Laboratories warm, cool and shake 24 snap-cap tubes of 2 mL in an exchangeable block. This is its heat-conducting body, for 10 to 100 °C; 2,000 a year.

Millimetres from the middle of the underside, z up.

- Tubes: 10.8 across, 40 long, round bottom, caps 15 wide and 21 long over tab and hinge. Wells 11.0 to 11.6. Tubes stand 10 above the block's cover.
- The cover rests on top and adds 2.5. Bosses, 6.2 across and 8 long, reach down at (0, ±19.6) and take 2.9 mm screws from below, heads 5.5.
- Room inside cover and platform: 101.5 × 74.2.
- Underside: flat on a heated plate. Steel keepers, 16 × 3 with a 6.03 mm spigot 5 long, at (±35, ±19.6); they must not touch the plate.
- Locating pins: 4 mm, 4 high, at (-35, 0) and (17.5, 0).
- Code magnet: 6 × 4 at (0, 32).
- Warming by 5 °C a minute.
- Loads: 50 N down, 20 N sideways.

The block must follow the plate's temperature quickly, so it is milled from 6061-T6 aluminium. At 101 × 73 × 29.5 mm it weighs about 0.4 kg; 5 °C a minute takes 0.4 × 900 × 5 / 60 = 30 W.

The wells are 11.2 mm wide, in six columns 17.5 mm apart and four rows 19.6 mm apart, so the 15 mm caps clear each other when all are turned along the same diagonal. Over tab and hinge they are 21 mm long, and set along a row or column they would hit the next. Keepers, pin holes and cover screws each lie midway between four wells, where there is most metal.

A floor of 2 mm stays under each tube. The well's lower edge is rounded at 5 mm. This follows the tube, and leaves 0.9 mm beside the keeper's pocket; a flat-bottomed well would break into it.

The keepers' pockets are 3.1 mm deep, so the aluminium rests on the plate and not the steel. Their spigots press into 6 mm holes. The pin holes are 4.2 mm, widened to 6 mm at the mouth to find the pins. Being off centre, they fit one way round only.

The model, in CadQuery:

```python
"""Block core."""

import cadquery as cq

WELL_PITCH, WELL_COUNT, WELL_D, WELL_R, WELL_FLOOR = (17.5, 19.6), (6, 4), 11.2, 5, 2  # holes for the 2 mL tubes
WELL_BREAK = 0.2  # the core's chamfer meets the hole in the shroud (the cover), which has the lead-in; no ledge keeps a spill
CORE = (101, 73, 29.5)
CORE_R = 4
MAGNETS = [(i * 2 * WELL_PITCH[0], j * WELL_PITCH[1]) for i in (-1, 1) for j in (-1, 1)]
PIN_D = 4
PIN_HOLE = 5
PINS = [(-2 * WELL_PITCH[0], 0), (WELL_PITCH[0], 0)]  # off centre, so that the block goes on one way only
SHROUD_SCREWS = [(0, j * WELL_PITCH[1]) for j in (-1, 1)]
KEEPER = (16, 3)
AIR_GAP = 0.1
SPIGOT = (6, 5)
CODE_MAGNET, CODE_AT, SHROUD_BOSS = (6, 4), (0, 32), 8

r, top, spigot = WELL_D / 2, CORE[2], AIR_GAP + KEEPER[1] + SPIGOT[1]
well = (
    cq.Workplane("XZ")
    .moveTo(0, WELL_FLOOR)
    .lineTo(r - WELL_R, WELL_FLOOR)
    .tangentArcPoint((r, WELL_FLOOR + WELL_R), relative=False)
    .lineTo(r, top - WELL_BREAK)
    .lineTo(r + WELL_BREAK, top)
    .lineTo(0, top)
    .close()
    .revolve(360, (0, 0, 0), (0, 1, 0))
    .val()
)
wells = cq.Workplane("XY").rarray(*WELL_PITCH, *WELL_COUNT).eachpoint(lambda loc: well.moved(loc))

core = (
    cq.Workplane("XY")
    .box(*CORE, centered=(True, True, False))
    .edges("|Z")
    .fillet(CORE_R)
    .cut(wells)
    .faces(">Z")
    .workplane(origin=(0, 0, top))
    .pushPoints(SHROUD_SCREWS)
    .cboreHole(3.4, 7, SHROUD_BOSS + 0.2)
)
for places, d, depth in (
    (SHROUD_SCREWS, 6.5, top - SHROUD_BOSS - 2.2),
    (MAGNETS, KEEPER[0] + 0.2, KEEPER[1] + AIR_GAP),
    (MAGNETS, SPIGOT[0], spigot + 0.5),
    (MAGNETS, SPIGOT[0] - 0.2, spigot + 1),
    (PINS, PIN_D + 0.2, PIN_HOLE),
    ([CODE_AT], CODE_MAGNET[0] + 0.1, CODE_MAGNET[1] + AIR_GAP),
):
    core = core.cut(cq.Workplane("XY").pushPoints(places).circle(d / 2).extrude(depth))

lead_in = cq.Solid.makeCone(3, 2, 1)
core = core.cut(cq.Workplane("XY").pushPoints(PINS).eachpoint(lambda loc: lead_in.moved(loc)))

result = core
```
